Inside each joint drive of a prosthetic hand, two disc springs load an overload clutch. This nut sets their load, and there is no room for a separate bearing journal beside it, so it must also run in the axle's bush.

Measure z along the axle from the wheel's middle; the nut is on the negative side. The axle's thread is M6 × 0.5, from z = −5.7 to −3.4. The nearer spring, 12 mm across with a 6.2 mm bore, bears on the nut at z = −4.0 by the edge of its bore. The bronze bush has a 9.5 mm bore from z = −5.7 to −4.2. A cap covers everything beyond z = −5.75.

The springs push with 315 to 490 N. The bush side-loads the nut with about 280 N at worst. A technician sets the nut on the bench until the clutch clicks at 3 N m. Grease all round. Quantity: 300 yearly.

Two jobs share 1.5 mm of length. The outside is a journal, ground to 9.47 mm for a running fit in the 9.5 mm bush. Inside, three turns of M6 × 0.5 hold the springs: 490 N over roughly 14 mm² of thread is 35 MPa in shear.

A hexagon or slots on the rim would spoil the journal. The nut is therefore turned by a pin spanner, in two 0.8 mm holes, 1 mm deep, in its outer face. They lie 3.9 mm from the centre, clear of both thread and rim.

It is turned and tapped from 420 stainless, drilled, then hardened to 48 HRC before grinding, since it runs on bronze and takes the springs' edge. The back stops at z = −5.5, which leaves 0.25 mm to the cap for setting. Thread locker keeps the setting.

The model, in build123d:

```python
"""Clutch nut. Is screwed up until the clutch clicks at 3 N m on the bench, and set with thread locker. Its outside is the axle's second journal."""

from build123d import *

Z = Vector(0, 0, 1)
PLAY = 0.03
WHEEL_W = 4.8
DISCS = 2
DISC_FITTED = 0.8
BUSH_OUTER = 5.7
AXLE_D = 6
JOURNAL_D = 9.5
NUT_HOLE_D = 0.8
NUT_HOLE_R = 3.9
NUT_HOLE_DEPTH = 1


def facing_up(wire):
    face = Face(wire)
    return face if face.normal_at().Z > 0 else -face


def cornered(*points):
    """A polygon through (x, y) or, with that corner rounded, (x, y, radius)."""
    face = facing_up(Wire.make_polygon([tuple(p)[:2] for p in points]))
    for x, y, radius in (p for p in map(tuple, points) if len(p) == 3 and p[2]):
        face = face.fillet_2d(radius, [face.vertices().sort_by_distance((x, y))[0]])
    return face


def rod(d, at, along, length):
    return Solid.make_cylinder(d / 2, length, Plane(origin=at, z_dir=along))


def turned(outline):
    with BuildPart() as piece:
        with BuildSketch(Plane.XZ):
            add(cornered(*[(d / 2, z) for d, z in outline]))
        revolve(axis=Axis.Z)
    return piece.part


def ring(bore, d, z0, z1):
    return turned([(bore, z0), (d, z0), (d, z1), (bore, z1)])


WHEEL_FACE = WHEEL_W / 2
NUT_BACK, NUT_FACE = 0.2 - BUSH_OUTER, -WHEEL_FACE - DISCS * DISC_FITTED

with BuildPart() as piece:
    add(ring(AXLE_D, JOURNAL_D - PLAY, NUT_BACK, NUT_FACE))
    add([rod(NUT_HOLE_D, (0, side * NUT_HOLE_R, NUT_BACK), Z, NUT_HOLE_DEPTH) for side in (1, -1)], mode=Mode.SUBTRACT)

result = piece.part
```
